Our toy's driver needs a control desk in front of him. It stands on a single hollow stud of acetal, 4.8 mm across and 1.7 mm high, with a 2.9 mm bore. Take the stud's axis and the plane it rises from as zero, with X forward, away from the driver.

On top goes a separate tile, 7.8 x 15.8 mm, long side across. It has two sockets for 4.8 x 1.7 mm studs at x = 0, y = ±4, and its underside lies at z = 9.6. Pulling it off takes about 10 N, and the desk must stay on its stud meanwhile.

The driver's hands reach forward to x = -9, at 6.6 to 12 mm either side of the middle and no lower than z = 7.6. His feet end at x = -12. The desk should look like one from where he sits. Indoor toy, 50,000 a year.

A plain brick 9.6 mm high would run into the hands, so the side toward the driver slopes at 45 degrees. At x = -9 the slope is 4.6 mm high, which leaves 3 mm under them, and it gives the desk a face to look at. The base is 15.8 mm square and ends at x = -11.9, just short of the feet.

Two studs at y = ±4 take the tile. Below them is one plain socket, 4.76 mm across on the 4.8 mm stud. Its grip is an estimated 28 N, well above the 10 N that lifts the tile, so the tile comes off first.

It is moulded in ABS, for a clean surface and a firm socket. The inside is hollow with walls of 1.3 mm. A round boss carries the socket and is itself cored above it, so no thick lump sinks under the top. The mould parts at the lower rim.

The part in FreeCAD (millimetres):

```python
"""Console. A slope brick of two by two studs that faces the driver.

The origin is the middle of the underside, so the axis of the stud below is at x = 4 here; take 4 off each x for the brief's.
"""

import math
import FreeCAD as App
import Part
from FreeCAD import Vector

PITCH = 8
STUD_D, STUD_H = 4.8, 1.7
SOCKET_PLAY, SOCKET_DEPTH = 0.07, 1.9
SOCKET_D = STUD_D + 2 * SOCKET_PLAY
BRICK_H = 9.6
PLAY = 0.1  # a piece stands this far inside its cell of the grid
DRAFT = 0.7
LEAD_IN = 0.25
BRICK_WALL = 1.3
FIRM = 0.04
UP = Vector(0, 0, 1)
SIDES = (-1, 1)


def lean(height):
    """How far a drafted wall leans over this height."""
    return height * math.tan(math.radians(DRAFT))


def firm_socket(interference=FIRM):
    """A plain socket that grips its stud all round, up from its mouth at z = 0; on a hollow stud it holds about 7 N for each 0.01."""
    return Part.makeCylinder((STUD_D - interference) / 2, SOCKET_DEPTH)


def peg(diameter, length):
    """A peg or stud up from z = 0, with a lead-in at its end."""
    body = Part.makeCylinder(diameter / 2, length)
    end = max(body.Edges, key=lambda e: e.CenterOfMass.z)
    return body.makeChamfer(LEAD_IN, [end])


def rounded(length, width, radius, z):
    x, y = length / 2 - radius, width / 2 - radius
    return Part.Wire([
        Part.makeLine(Vector(-x, -y - radius, z), Vector(x, -y - radius, z)),
        Part.makeCircle(radius, Vector(x, -y, z), UP, 270, 360),
        Part.makeLine(Vector(x + radius, -y, z), Vector(x + radius, y, z)),
        Part.makeCircle(radius, Vector(x, y, z), UP, 0, 90),
        Part.makeLine(Vector(x, y + radius, z), Vector(-x, y + radius, z)),
        Part.makeCircle(radius, Vector(-x, y, z), UP, 90, 180),
        Part.makeLine(Vector(-x - radius, y, z), Vector(-x - radius, -y, z)),
        Part.makeCircle(radius, Vector(-x, -y, z), UP, 180, 270),
    ])


size = 2 * PITCH - 2 * PLAY


def wedge(inset):
    side = size - 2 * inset
    height = BRICK_H - inset
    top = side - 2 * lean(height)
    body = Part.makeLoft([
        rounded(side, side, 0.3, 0),
        rounded(top, top, 0.3 - lean(height), height),
    ], True, True)

    # all that lies above the slope
    z = BRICK_H - inset * math.sqrt(2)
    above = Part.Face(Part.makePolygon([
        Vector(-size, -size, z - size),
        Vector(size, -size, z + size),
        Vector(-size, -size, z + size),
        Vector(-size, -size, z - size),
    ])).extrude(Vector(0, 2 * size, 0))
    return body.cut(above)


console = wedge(0).cut(wedge(BRICK_WALL))

console = console.fuse(Part.makeCone(
    SOCKET_D / 2 + 1, SOCKET_D / 2 + 1 + lean(BRICK_H), BRICK_H - 0.5,
    Vector(PITCH / 2, 0, 0))).removeSplitter()
console = console.cut(firm_socket().translated(Vector(PITCH / 2, 0, 0)))
console = console.cut(Part.makeCone(
    STUD_D / 2 - PLAY, STUD_D / 2 - PLAY - lean(BRICK_H), BRICK_H - BRICK_WALL - SOCKET_DEPTH,
    Vector(PITCH / 2, 0, SOCKET_DEPTH)))

studs = [peg(STUD_D, STUD_H).translated(Vector(PITCH / 2, y * PITCH / 2, BRICK_H)) for y in SIDES]
console = console.multiFuse(studs).removeSplitter()

result = console
Part.show(result)
```
